A robot's thigh is two servos held between two side plates. Design one plate that fits either side of either leg; four a year.

The datum is the midpoint between the output axes, which are 64 mm apart. The cases are 21 mm wide and lie far end to far end, each far end 30.5 mm from its axis, both leaning 9° forward toward the middle. On each face there are pilots for 2 mm tapping screws, ±8.5 mm across the case, at 8.5 mm beyond the axis and 28.5 mm toward the middle. A 16 mm hub turns about each axis. Lead sockets lie between 13.7 and 22.3 mm from the axis, 6 mm wide; plugs go in after assembly.

Forks swing past, 4.25 mm off the case. Four flat leads run down one plate and need an anchor for a 2.5 mm cable tie near the middle.

Stall torque is 1.37 N m, in the plane of the plate.

Flat plates on both faces turn two servo cases into one stiff box, with no bends to hold true. Each is 2 mm aluminium 5052-H32, laser-cut and drilled, 23 mm wide and about 89 mm long, with a kink that follows the cases.

Eight countersunk holes take the case screws. With the heads flush, 2.25 mm stays free under the passing forks. Holes of 17 mm clear the hubs, and 12 x 11 mm windows leave the sockets open.

The lean opens a wedge between the case ends. Two 3 mm tie holes, 5 mm apart, sit where it is 3.7 to 5.3 mm wide, so a tie can pass behind the plate.

At the inner screw holes, one plate alone would see less than 15 MPa at stall. The outline is symmetrical end to end, so the same plate, turned over, fits both sides.

CAD program (FreeCAD, mm):

```python
"""Thigh plate."""

import math
import FreeCAD as App
import Part
from FreeCAD import Vector

MEDIUM = 2
M2_CLEAR = 2.2
M2_HEAD = 4.5
CASE_NEAR, CASE_FAR, CASE_SIDE = 8.5, 28.5, 8.5  # moulded pilots for 2 mm tapping screws in the corners of both faces
SOCKETS = (15.5, 20.5)  # two 3-pin bus sockets in the back
HUB_D = 16
HUB_CLEAR_R = HUB_D / 2 + 0.5
CASE_HOLES = [(a, b) for a in (-CASE_NEAR, CASE_FAR) for b in (-CASE_SIDE, CASE_SIDE)]
KINK = 9  # each servo leans this far off the line between their axes
PLATE_HALF = 11.5  # half the width of the plate
THIGH = 64
TIE_HOLE, TIE_PITCH = 3, 5  # a tie goes through two holes of a bracket
THIGH_TIE = 2


def sin(degrees):
    return math.sin(math.radians(degrees))


def cos(degrees):
    return math.cos(math.radians(degrees))


def tan(degrees):
    return math.tan(math.radians(degrees))


def pair(x, y):
    return [(-x, y), (x, y)]


def outline(corners):
    """A polygon; each corner (x, y, r) is rounded."""
    points = [Vector(x, y, 0) for x, y, r in corners]
    arcs = []
    for i, (x, y, r) in enumerate(corners):
        p = points[i]
        u = (points[i - 1] - p).normalize()
        v = (points[(i + 1) % len(points)] - p).normalize()
        half_angle = u.getAngle(v) / 2
        reach = r / math.tan(half_angle)
        middle = (u + v).normalize() * (r / math.sin(half_angle) - r)
        arcs.append((p + u * reach, p + middle, p + v * reach))
    edges = []
    for i, arc in enumerate(arcs):
        edges.append(Part.Arc(*arc).toShape())
        edges.append(Part.LineSegment(arc[2], arcs[(i + 1) % len(arcs)][0]).toShape())
    return Part.Face(Part.Wire(edges))


def drill(shape, points, d, t, sunk=False):
    """Holes through one wall; a countersink lies on the XY plane, here the plate's outside."""
    for x, y in points:
        shape = shape.cut(Part.makeCylinder(d / 2, t, Vector(x, y, 0)))
        if sunk:
            shape = shape.cut(Part.makeCone(M2_HEAD / 2, d / 2, (M2_HEAD - d) / 2, Vector(x, y, 0)))
    return shape


def tie_holes(x, y, pitch=TIE_PITCH):
    return [(x - pitch / 2, y), (x + pitch / 2, y)]


def on_servo(span, end, a, b):
    """In a kinked plate: the point a along and b across the servo at that end."""
    return (end * (span / 2 - a * cos(KINK) + b * sin(KINK)), a * sin(KINK) + b * cos(KINK))


def knuckle_of(span):
    return span / 2 * tan(KINK)


def kinked(span, start, half, r):
    knuckle = knuckle_of(span)
    return outline([
        (*on_servo(span, -1, start, -half), r), (0, knuckle - half / cos(KINK), 3), (*on_servo(span, 1, start, -half), r),
        (*on_servo(span, 1, start, half), r), (0, knuckle + half / cos(KINK), 3), (*on_servo(span, -1, start, half), r),
    ])


span = THIGH
t = MEDIUM
sunk = True
tie = THIGH_TIE

plate = kinked(span, -PLATE_HALF, PLATE_HALF, PLATE_HALF - CASE_SIDE).extrude(Vector(0, 0, t))
for x, y in pair(span / 2, 0):
    plate = plate.cut(Part.makeCylinder(HUB_CLEAR_R, t, Vector(x, y, 0)))
for end in (-1, 1):
    x, y = on_servo(span, end, sum(SOCKETS) / 2, 0)
    window = outline([(-6, -5.5, 3), (6, -5.5, 3), (6, 5.5, 3), (-6, 5.5, 3)]).extrude(Vector(0, 0, t))
    window.Placement = App.Placement(Vector(x, y, 0), App.Rotation(Vector(0, 0, 1), -end * KINK))
    plate = plate.cut(window)
plate = drill(plate, [on_servo(span, end, a, b) for end in (-1, 1) for a, b in CASE_HOLES], M2_CLEAR, t, sunk)
plate = drill(plate, [(x, y) for y, x in tie_holes(knuckle_of(span) + tie, 0)], TIE_HOLE, t)

result = plate
Part.show(result)
```
